Design the outer arm of the crossed pairs that lift a small laboratory platform; 120,000 are needed a year. From its middle pivot, a 5.5 mm shoulder on which it turns, the two end pivots lie 37 mm either way on one straight line. One end is held fast on a 6 mm threaded axle between nuts 10 mm across flats; the other turns on a 5 mm journal. At the middle and at the journal, 1.8 mm of width is free between the neighbouring arm and the retainer. The arm swings from 8.5° to 63.6° above the bench. At the lowest angle an equal arm lies parallel in the same plane, 10.9 mm away centre to centre. A nut 10 mm across flats, standing at any angle, then also lies in that plane, its centre 11 mm straight above or below the journal's. The worst load comes at 63.6°, when a user forces the end stop: 400 N horizontally at each end, both the same way, with 800 N back at the middle. The pivots are greased; the bench is sometimes splashed.

Forcing the stop bends the arm about its middle hole: 400 N × sin 63.6° × 37 mm is 13.3 N m. A strip 10 mm wide and 1.5 mm thick, less a 5.6 mm hole, sees about 640 MPa. Mild steel would stay bent, so the link is C45, blanked and pierced soft, then hardened and tempered to a yield point well above that, tumbled and zinc plated.

More width would help, but the parallel arm is only 10.9 mm away when folded; 10 mm leaves 0.9 mm between edges. The nut near the journal is closer still: the arm's edge passes 5.9 mm from its centre and its corners reach 5.8 mm, so only 0.1 mm is left and the strip can't be wider. The 1.5 mm thickness leaves 0.15 mm each side in the 1.8 mm space, so the link turns freely.

The holes are 6.1, 5.6 and 5.1 mm, each 0.1 mm over its pin and wider than the strip is thick, which suits punching. Round ends keep at least 1.9 mm of metal about each eye.

The model, in FreeCAD:

```python
"""Outer link."""

import FreeCAD as App
import Part
from FreeCAD import Vector

THREAD = 6
PLAY = 0.1  # of every pin in its punched hole
JOURNAL_D = 5
LINK_L, LINK_W, LINK_T = 74, 10, 1.5
RIVET_D = 5.5


def link_holes(rivet_d):
    """Place and diameter of the holes for axle, middle shoulder and journal."""
    return [(-LINK_L / 2, THREAD + PLAY), (0, rivet_d), (LINK_L / 2, JOURNAL_D + PLAY)]


OUTER_HOLES = link_holes(RIVET_D + PLAY)

x, r, z = LINK_L / 2, LINK_W / 2, -LINK_T / 2
outline = Part.Wire([
    Part.LineSegment(Vector(-x, -r, z), Vector(x, -r, z)).toShape(),
    Part.Arc(Vector(x, -r, z), Vector(x + r, 0, z), Vector(x, r, z)).toShape(),
    Part.LineSegment(Vector(x, r, z), Vector(-x, r, z)).toShape(),
    Part.Arc(Vector(-x, r, z), Vector(-x - r, 0, z), Vector(-x, -r, z)).toShape(),
])
link = Part.Face(outline).extrude(Vector(0, 0, LINK_T))
for x, d in OUTER_HOLES:
    link = link.cut(Part.makeCylinder(d / 2, 2 * LINK_T, Vector(x, 0, -LINK_T)))

result = link
Part.show(result)
```
